A test station delivers up to 600 A to a stack by two cables. Each cable's lug is bolted to one of these terminals.

- It sits in a 10 mm insulating plate of G10 laminate, in a window 24.2 x 30.2 mm with 6 mm corners, and must not turn when nuts are tightened.
- Behind the plate a copper bar with a 13.5 mm hole must press on the terminal and not on the plate.
- A steel M12 stud stands through it. Nuts on both ends clamp lug and bar with 25 kN.
- The lug's barrel may reach 2 mm behind its contact face, and an insulating boot adds 2 mm.
- A steel sheet 1.5 mm thick lies on the plate's face, with a 70 mm hole round the terminal. Keep live parts and the boot 8 mm from it.
- The boot's mouth is 39 mm and grips by stretching.
- At most 2 A/mm².
- 80 a year.

It is turned from ETP copper for its conductivity and given two milled flats.

The front is a collar 40 mm across and 14 high. The diameter stretches the 39 mm boot by 1 mm and leaves 15 mm to the edge of the steel hole. The height lifts the lug: 14 less 2 for the barrel, 2 for the boot and 1.5 for the sheet leaves 8.5 mm.

The body behind is 30 mm round with flats 24 apart, which key it in the plate's window. It is 11.2 mm long, because laminate sold as 10 mm may be 0.8 mm thicker: the body still stands 0.4 mm out of the thickest plate, and the bar bears on copper. A body of 10.5 mm would end 0.3 mm inside that plate. The bar would then press on the plate, and the current would be left to the steel stud, which would run hot.

An M12 thread runs right through for the stud. Its 25.2 mm of thread spread the pull of a nut over the soft copper. The body keeps 633 - 113 = 520 mm², so 600 A gives 1.2 A/mm². Against the bar, 25 kN on 490 mm² is 51 MPa.

The model, in CadQuery:

```python
"""DC terminal. The stack's cable lug bears on its collar and the bar on its back; it is tapped through for the stud, which is set with thread locker."""

import cadquery as cq

INSULATOR_T, TERMINAL_BODY, TERMINAL_COLLAR = 10, 30, (40, 14)  # the collar holds a 240 mm2 lug and its barrel clear of the steel sheet
TERMINAL_STUD = 12
TERMINAL_FLATS, TERMINAL_LENGTH = 24, INSULATOR_T + 1.2  # the body is keyed in the plate, and stands proud of it even if the laminate is 0.8 over size, so that the bar bears on copper

collar_d, collar_h = TERMINAL_COLLAR

body = (
    cq.Workplane("XY")
    .circle(TERMINAL_BODY / 2)
    .extrude(-TERMINAL_LENGTH)
    .intersect(cq.Workplane("XY").box(TERMINAL_FLATS, 2 * TERMINAL_BODY, 4 * TERMINAL_LENGTH))
)

terminal = (
    cq.Workplane("XY")
    .circle(collar_d / 2)
    .extrude(collar_h)
    .union(body)
    .faces(">Z")
    .workplane(origin=(0, 0, 0))
    .hole(TERMINAL_STUD)
)

result = terminal
```
